Every swing of a pneumatic swivel unit ends when a piston runs this striker against a fixed stop, some ten times a minute in all, shared between two strikers. It sits in a 28 mm wide pocket whose floor is the datum, with a 14 mm seat 10 mm deep in the middle, and its struck face must lie 4 mm above the floor. A 5 mm damper rod with a 4 mm flat tip arrives first with about 2,600 N, then a steel sleeve nose, 21.5 mm outside and 13.9 mm inside, in air with a trace of grease; we need 2,000 a year.

The rod decides the material: 2,600 N on a 4 mm tip is 207 MPa, repeated at the same spot for the life of the unit. O1 tool steel, hardened and then ground on its face, resists a dent there, which would make the damper act late and cost it stroke. The same hard face keeps the end position, which is set further out, where the sleeve nose lands.

The head is 25 mm across, so the whole sleeve nose lands on it, and it keeps 1.5 mm from the pocket wall all round. It rests flat on the pocket floor, so blows go straight into the piston and not into the fit.

The 8 mm shank is ground 0.04 mm over its 14 mm seat and pressed in, which only has to keep the insert from dropping out. A tapered tip starts it straight. A round relief under the head lets the wheel finish the shank and lets the head sit down fully.

The model, in build123d:

```python
"""Strike insert."""

from build123d import *

NICK_R, NICK_FALL = 0.5, 0.6  # round groove at a ground shoulder: radius, fall in diameter
CORE_D = 14
INSERT_D, INSERT_T, INSERT_SHANK = 25, 4, 8
PRESS = 0.04


def half_section(points):
    """A closed (r, z) outline, to be revolved about z."""
    with BuildSketch(Plane.XZ) as sketch:
        Polygon(*points, align=None)
    return sketch.sketch


def grinding_relief(floor_d, at):
    with BuildPart() as relief:
        with BuildSketch(Plane.XZ):
            with Locations((floor_d / 2 + 2 * NICK_R, at)):
                SlotOverall(4 * NICK_R, 2 * NICK_R)
        revolve(axis=Axis.Z)
    return relief.part


def insert_outline(stock=0):
    shank, head = (CORE_D + PRESS) / 2, INSERT_D / 2
    return [(shank - 0.4, -INSERT_SHANK), (shank + stock, 2.5 * (0.4 + stock) - INSERT_SHANK), (shank + stock, 0), (head, 0), (head, INSERT_T - 0.5), (head - 0.5 - stock, INSERT_T + stock)]


with BuildPart() as insert:
    revolve(half_section([(0, -INSERT_SHANK), *insert_outline(), (0, INSERT_T)]), Axis.Z)
    add(grinding_relief(CORE_D - NICK_FALL, -NICK_R), mode=Mode.SUBTRACT)

result = insert.part
```
